- A service door in the back of a robot's curved skirt, opened only by technicians. It also shows the power key and battery gauge.
- Datum: middle of the doorway; z up.
- Doorway: 256 × 272 mm with 26 mm corners, in a surround whose face stands 6.1 mm proud of the skirt. The door's face must be flush with it.
- Skirt: leans in about 8° toward the top, and falls away about 14 mm at 127 mm from the middle.
- Seal: foam on the skirt, 5 mm thick when free, just inside the doorway's edge.
- Lock: 16 mm barrel at z 104.
- Hinge leaf: two 4 mm pegs, 30 mm apart, about z −123.
- Window: upright pane of 149 × 43 × 2 mm at z −18, set back about 20 mm. Behind it sits a gauge of 78 × 24 mm, and a 16 mm key passes through it.
- Hand loads only; wiped clean. 120 a year.

The door has to match a double curve and hold a deep recess, at a number too low for an injection mould. Glossy 3 mm ABS sheet, formed hot over one tool, gives both in one piece and needs no paint.

It is routed to 254 × 270 mm, which leaves 1 mm all round. With its face 6.1 mm proud, its back stands 3.1 mm off the skirt and squeezes the 5 mm foam by over a third.

The recess has a flat upright floor of 150 × 44 mm for the window. Its sides and top open at about 4°, so that the sheet leaves the tool. The lower wall slopes about 27°. The recess has about 1.65 times the area of its mouth, so the sheet, drawn 3 mm thick throughout, thins there to about 1.8 mm on average, and further in the corners. Hand loads allow that: even at 1 mm, a push of 50 N on the window bends the 7 mm ledge under it with less than 20 MPa, and ABS yields at about 40. An opening of 134 × 30 mm in the floor lets key and gauge through, and leaves a ledge to bond the window to.

The lock's hole is 16.3 mm and the pegs' holes are 4.3 mm. The pegs place the hinge leaf while its glue sets.

The part in build123d (millimetres):

```python
"""Hatch door. x is forward, y to the robot's left, z up from the floor; the brief's datum, the doorway's middle, lies at y 0, z 438."""

import functools
import math
from build123d import *

SKIRT_ROWS = [
    (26, -227, 229, 271, 2.9, 2.9, 2), (35, -235, 238, 279, 2.9, 2.9, 2), (52, -241, 245, 285, 2.9, 2.9, 1),
    (75, -243, 246, 287, 2.9, 2.9, 0), (110, -241, 243, 283, 2.9, 2.9, -1), (200, -231, 228, 266, 3, 2.8, -3),
    (300, -218, 212, 245, 3, 2.8, -5), (490, -192, 175, 206, 3, 2.7, -10), (630, -167, 143, 173, 3, 2.6, -13),
    (770, -137, 102, 138, 2.8, 2.5, -16), (840, -117, 81, 118, 2.7, 2.5, -18), (874, -104, 70, 108, 2.6, 2.5, -19),
]
COVER_WALL = 3
GLUE = 0.1
SPINE_X = -19
HATCH_Z = 438
HATCH_PROUD = 6.1
DOOR = (254, 270, 25)
HATCH_HINGE_Z = 302
HATCH_HINGE_OUT = 10.3
HATCH_LOCK_Z = 541
LOCK_HOLE = 16.3
RECESS_W, RECESS_H, RECESS_X, RECESS_Z, RECESS_OPENING = 150, 44, -188, 420, (134, 30, 11)
SIDES = (1, -1)
UP = (0, 0, 1)
AHEAD = (1, 0, 0)
ASTERN = (-1, 0, 0)


def grid(pitch, centre=(0, 0)):
    """The corners of a rectangular hole pattern; two holes if one pitch is 0."""
    return list(dict.fromkeys((centre[0] + a * pitch[0] / 2, centre[1] + b * pitch[1] / 2) for a in SIDES for b in SIDES))


def facing(point, way):
    """A place whose z points that way: for a screw, from the work to its head."""
    return Plane(point, x_dir=AHEAD if abs(Vector(way).Z) > 0.9 else Vector(UP).cross(Vector(way)), z_dir=way).location


def blend(rows, step, span):
    """Rows at even steps, on smooth curves through the given ones."""
    steps = [span(a, b) for a, b in zip(rows, rows[1:])]
    rates = [[(v - u) / h for u, v in zip(a, b)] for a, b, h in zip(rows, rows[1:], steps)]
    slopes = [rates[0], *([2 * p * q / (p + q) if p * q > 0 else 0 for p, q in zip(a, b)] for a, b in zip(rates, rates[1:])), rates[-1]]
    fine, count = [], 3 * round(sum(steps) / step)
    for i in range(count + 1):
        s, k = i * sum(steps) / count, 0
        while k < len(steps) - 1 and s > steps[k]:
            s, k = s - steps[k], k + 1
        t, h = s / steps[k], steps[k]
        fine.append([(1 + 2 * t) * (1 - t) ** 2 * a + t * (1 - t) ** 2 * h * p + t * t * (3 - 2 * t) * b + t * t * (t - 1) * h * q
                     for a, b, p, q in zip(rows[k], rows[k + 1], slopes[k], slopes[k + 1])])
    for _ in range(4):
        fine[1:-1] = [[(u + 2 * v + w) / 4 for u, v, w in zip(*three)] for three in zip(fine, fine[1:], fine[2:])]
    return fine[::3]


def oval(angle, fullness):
    c, s = math.cos(angle), math.sin(angle)
    r = (abs(c) ** fullness + abs(s) ** fullness) ** (-1 / fullness)
    return r * c, r * s


def upright_net(rows, step, count):
    """Level rings of points on an upright shell."""
    net = []
    for z, back, front, half, behind, ahead, mid in blend(rows, step, lambda a, b: math.hypot(b[0] - a[0], max(abs(b[k] - a[k]) for k in (1, 2, 3)))):
        points = [oval(2 * math.pi * k / count, ahead if math.cos(2 * math.pi * k / count) > 0 else behind) for k in range(count)]
        net.append([Vector(mid + u * (front - mid if u > 0 else mid - back), v * half, z) for u, v in points])
    return net


def lofted(net, wall=0, crease=0):
    """The smooth solid through a net, or the one that lies a wall further in (further out, if negative)."""
    wires = []
    for i, points in enumerate(net):
        before, after, half = net[max(i - 1, 0)], net[min(i + 1, len(net) - 1)], len(points) // 2
        moves = [(after[k] - before[k]).cross(points[(k + 1) % len(points)] - points[k - 1]).normalized() * wall for k in range(len(points))]
        if i in (0, len(net) - 1):  # the two end rings stay flat
            square = (points[half // 2] - points[0]).cross(points[half] - points[0]).normalized()
            mean = sum(m.dot(square) for m in moves) / len(moves)
            moves = [m + square * (mean - m.dot(square)) for m in moves]
        loop = [p + m for p, m in zip(points + points[:1], moves + moves[:1])]
        ways = [(loop[1] - loop[-2]) / 2, (loop[half + 1] - loop[half - 1]) / 2]
        lean = (loop[half] - loop[0]) * crease  # none here: the crease is 0
        halves = (loop[:half + 1], [ways[0] + lean, ways[1] + lean]), (loop[half:], [ways[1] - lean, ways[0] - lean])
        wires.append(Wire([Edge.make_spline(p, w, parameters=list(range(half + 1)), scale=False) for p, w in halves]))
    return Solid.make_loft(wires)


def seat(skin, y, z, way):
    """The plane that touches a skin at y, z on its front (AHEAD) or back (ASTERN); its z points out, its y up."""
    point, normal = max(skin.find_intersection_points(Axis((SPINE_X, y, z), way)), key=lambda hit: hit[0].dot(Vector(way)))
    return Plane(facing(point, normal * math.copysign(1, normal.dot(Vector(way)))))


def upright_opening(x, z, size):
    with BuildSketch(Plane.YZ.offset(x)) as opening:
        with Locations((0, z)):
            RectangleRounded(*size)
    return opening.sketch


def hatch_bar(across, height, corner):
    """A rounded bar that reaches out through the back of the skirt."""
    with BuildPart() as bar:
        extrude(upright_opening(-100, HATCH_Z, (across, height, corner)), 200, dir=ASTERN)
    return bar.part


@functools.cache
def skirt_bell(wall=0):
    return lofted(upright_net(SKIRT_ROWS, 18, 32), wall)


def hatch_hinge():
    """x is the hinge's axis, y runs up the skirt and z out of it."""
    return seat(skirt_bell(), 0, HATCH_HINGE_Z, ASTERN).offset(HATCH_HINGE_OUT)


def hatch_lock_seat():
    return seat(skirt_bell(), 0, HATCH_LOCK_Z, ASTERN).offset(HATCH_PROUD)


def door_form(wall=0):
    """What lies under the door's face, with the recess for its window; with a wall, what lies under its back."""
    depth, sill = 42, 21
    with BuildPart() as recess:
        with BuildSketch(Plane.YZ.offset(RECESS_X + wall)):
            with Locations((0, RECESS_Z + wall / 6)):
                RectangleRounded(RECESS_W + 1.9 * wall, RECESS_H + 1.5 * wall, 3 + wall)
        with BuildSketch(Plane.YZ.offset(RECESS_X + wall - depth)):
            with Locations((0, RECESS_Z + wall / 6 + 1.5 - sill / 2)):
                RectangleRounded(RECESS_W + 1.9 * wall + 6, RECESS_H + 1.5 * wall + 3 + sill, 6 + wall)
        loft()
    with BuildPart() as form:
        add(skirt_bell(wall - HATCH_PROUD) & hatch_bar(DOOR[0] + 60, DOOR[1] + 60, 5))
        add(recess.part, mode=Mode.SUBTRACT)
        fillet([e for e in form.edges(Select.NEW) if e.center().X < RECESS_X - 5], 5 - wall)
    return form.part


def recess_floor():
    return Plane(facing((RECESS_X, 0, RECESS_Z), ASTERN))


LEAF_FOOT, LEAF_REACH, PEG_D, PEG_PITCH = (44, 15), 20, 4, (30, 0)


def leaf_pegs():
    return [Pos(x, y, HATCH_PROUD + GLUE - HATCH_HINGE_OUT) for x, y in grid(PEG_PITCH, (0, LEAF_REACH - LEAF_FOOT[1] / 2))]


with BuildPart() as door:
    add((door_form() & hatch_bar(*DOOR)) - door_form(COVER_WALL))
    with BuildSketch(recess_floor()):
        RectangleRounded(*RECESS_OPENING)
    extrude(amount=5, both=True, mode=Mode.SUBTRACT)
    with Locations(hatch_lock_seat()):
        Hole(LOCK_HOLE / 2, 5)
    with Locations(*[hatch_hinge().location * at for at in leaf_pegs()]):
        Hole(PEG_D / 2 + 0.15, 5)

result = door.part
```
